This is the middle section of a small servo's housing, 20 mm high and flush with two covers of 40.2 × 20 mm with R1.2 corners. Measured from the middle of its lower face, it surrounds an upright Ø17 motor at x −9.65, from 3 to 18 mm up, and must carry off 2 W of heat. A 37.2 × 17 mm plate rests in it at height 18, with a sensor of 11 × 16.9 mm hanging below at x 10.1. Two M1.6 screws at x 3.7, y ±7.9 hold in it, ending 4.1 mm below the plate; four Ø1.7 screws pass through at x ±17.6, y ±7.45. The lower cover enters by 0.65 mm and presses a 0.7 mm sealing ring on the lower face; a like ring lies under the upper cover. A circuit board 15.1 mm wide, from x −17.65 to 15.2, lies in the lower cover with its top against the metal, 0.7 mm up, and its parts stand up into the +x side. Motor wires cross to the +x side at the bottom, where a 6.7 × 2 mm rubber grommet sits in the end wall. It is used outdoors; 20,000 are needed a year.

Heat calls for metal, and nearly everything inside runs straight up, so I extrude the section in 6063, saw it, mill both ends and anodise it. At 20,000 a year the die is worth having.

The profile carries the motor seat, a channel for the long screws behind it, two lugs for the M1.6 screws and four fins. Lugs, fins and the metal round the motor support the plate. The walls are 1.4 mm.

The motor seat is extruded at Ø16.6 and milled to Ø17.15, which leaves 0.075 mm round the motor for a short heat path. The upper end gets a 2 mm deep recess for the plate and a rebate 0.52 mm deep for the sealing ring. The lower end gets a 0.7 mm recess for the cover and the board. The lugs are threaded 5 mm deep, more than the 4.1 mm that the screws reach. A 5 mm high gap lets the motor wires through, and the grommet's notch is 6.4 × 1.85 mm, so the rubber is squeezed.

CAD program (CadQuery, mm):

```python
"""Middle case. Its origin lies in the middle of its lower face, but heights named *_Z stand above the servo's base, 4 mm lower. The deck is the plate that rests in it."""

import math

import cadquery as cq

CASE_L, CASE_W, CASE_R = 40.2, 20, 1.2
MID_LOW_Z, MID_HIGH_Z = 4, 24
OUTPUT_X = (CASE_L - CASE_W) / 2
TOP_SCREW_X = 3.7
TOP_SCREW_Y = 7.9
CORNER_Y = 7.45
MID_WALL, SEAT_WALL, CHANNEL_D, LUG_R = 1.4, 1.5, 2.6, 1.7
RAW_SEAT_D, MOTOR_SEAT_D, HORN_R, BAY_R = 16.6, 17.15, 0.5, 1
FIN_Y, SIDE_FIN_X, FIN_T, FIN_L, SIDE_FIN_L = 5.2, 14.4, 1.3, 2.2, 1.6  # the deck stands on the fins and lugs
REBATE_INSET, REBATE_DEPTH, REBATE_R = 0.4, 0.52, 1.5  # gland of a case seal, here and in the bottom cover
REGISTER_DEPTH = 0.7  # takes the spigot of the bottom cover
WIRE_GATE_W, WIRE_GATE_Z = 11.8, 9
NOTCH_W, NOTCH_Z = 6.4, 5.85
MID_EDGE = 0.1
FAST_CENTRES, OUTPUT_CENTRES = 9, 10.75
CENTRE_X = OUTPUT_X - OUTPUT_CENTRES
MOTOR_X = CENTRE_X - FAST_CENTRES
DECK_Z = 22
MOTOR_D = 17
M16 = dict(d=1.6, pitch=0.35, clear=1.8, head_d=3.2, head_h=1.3)  # ISO 7045
TOP_THREAD_L = 5
TOP_HOLE_L = 6.5
BOARD_TOP_Z = MID_LOW_Z + REGISTER_DEPTH
TOP_SCREWS = [(TOP_SCREW_X, j * TOP_SCREW_Y) for j in (-1, 1)]


def levels(origin_z):
    """Workplanes by their height above the base, for a piece whose origin lies at origin_z."""
    return lambda z: cq.Workplane("XY", origin=(0, 0, z - origin_z))


def footprint(plane, height, inset=0.0, radius=CASE_R):
    return plane.rect(CASE_L - 2 * inset, CASE_W - 2 * inset).extrude(height).edges("|Z").fillet(radius)


def discs(plane, places, d, height):
    return plane.pushPoints(places).circle(d / 2).extrude(height)


def case_section(plane, height):
    """The extruded section of the middle case: motor seat, screw channels and the bay for sensor and board parts."""
    inner_l, inner_w = CASE_L - 2 * MID_WALL, CASE_W - 2 * MID_WALL
    end_x, side_y = inner_l / 2, inner_w / 2

    channel = plane.center(CHANNEL_D / 2 - end_x, 0).slot2D(inner_w, CHANNEL_D, 90).extrude(height)
    seat = (
        discs(plane, [(MOTOR_X, 0)], RAW_SEAT_D, height)
        .union(channel)
        .edges("|Z")
        .filter(lambda e: abs(e.Center().x + end_x - CHANNEL_D) < 0.01 and abs(e.Center().y) < CORNER_Y - 1)
        .fillet(HORN_R)
    )

    wall_r = MOTOR_D / 2 + SEAT_WALL
    wall_x = MOTOR_X + math.sqrt(wall_r**2 - side_y**2)
    lug_dx = math.sqrt(LUG_R**2 - (side_y - TOP_SCREW_Y) ** 2)
    bay = (
        plane.moveTo(wall_x, -side_y)
        .threePointArc((MOTOR_X + wall_r, 0), (wall_x, side_y))
        .lineTo(TOP_SCREW_X - lug_dx, side_y)
        .threePointArc((TOP_SCREW_X, TOP_SCREW_Y - LUG_R), (TOP_SCREW_X + lug_dx, side_y))
        .lineTo(end_x, side_y)
        .lineTo(end_x, -side_y)
        .lineTo(TOP_SCREW_X + lug_dx, -side_y)
        .threePointArc((TOP_SCREW_X, LUG_R - TOP_SCREW_Y), (TOP_SCREW_X - lug_dx, -side_y))
        .close()
        .extrude(height)
        .edges("|Z and >X")
        .fillet(CHANNEL_D / 2)
        .edges("|Z")
        .filter(lambda e: e.Center().x < OUTPUT_X and abs(abs(e.Center().y) - side_y) < 0.01)
        .fillet(BAY_R)
    )
    fins = plane.pushPoints([(end_x, j * FIN_Y) for j in (-1, 1)]).slot2D(2 * FIN_L, FIN_T).extrude(height)
    bay = (
        bay.cut(fins)
        .edges("|Z")
        .filter(lambda e: abs(e.Center().x - end_x) < 0.01 and abs(e.Center().y) < FIN_Y + FIN_T)
        .fillet(HORN_R)
    )
    side_fins = (
        plane.pushPoints([(SIDE_FIN_X, j * side_y) for j in (-1, 1)]).slot2D(2 * SIDE_FIN_L, FIN_T, 90).extrude(height)
    )
    bay = (
        bay.cut(side_fins)
        .edges("|Z")
        .filter(lambda e: abs(e.Center().x - SIDE_FIN_X) < FIN_T and abs(abs(e.Center().y) - side_y) < 0.01)
        .fillet(HORN_R)
    )

    return footprint(plane, height).faces("<Z or >Z").edges().chamfer(MID_EDGE).cut(seat).cut(bay)


at = levels(MID_LOW_Z)
case = case_section(at(MID_LOW_Z), MID_HIGH_Z - MID_LOW_Z)

# rebate for the upper seal
case = case.cut(footprint(at(MID_HIGH_Z), -REBATE_DEPTH, REBATE_INSET, REBATE_R))

for low, high in ((DECK_Z, MID_HIGH_Z), (MID_LOW_Z, BOARD_TOP_Z)):  # seats of the deck, and of bottom cover and board
    case = case.cut(footprint(at(low), high - low, MID_WALL, CHANNEL_D / 2))
case = case.cut(discs(at(MID_LOW_Z), [(MOTOR_X, 0)], MOTOR_SEAT_D, DECK_Z - MID_LOW_Z))

# way for the motor wires
case = case.cut(
    at(MID_LOW_Z)
    .center((MOTOR_X + TOP_SCREW_X) / 2, 0)
    .rect(TOP_SCREW_X - MOTOR_X, WIRE_GATE_W)
    .extrude(WIRE_GATE_Z - MID_LOW_Z)
)

# notch for the grommet
case = case.cut(at(MID_LOW_Z).center(CASE_L / 2, 0).rect(4 * MID_WALL, NOTCH_W).extrude(NOTCH_Z - MID_LOW_Z))

case = case.cut(discs(at(DECK_Z), TOP_SCREWS, M16["clear"], MID_HIGH_Z - DECK_Z))
case = case.cut(discs(at(DECK_Z), TOP_SCREWS, M16["d"], -TOP_THREAD_L))
case = case.cut(discs(at(DECK_Z), TOP_SCREWS, M16["d"] - M16["pitch"], -TOP_HOLE_L))

result = case
```
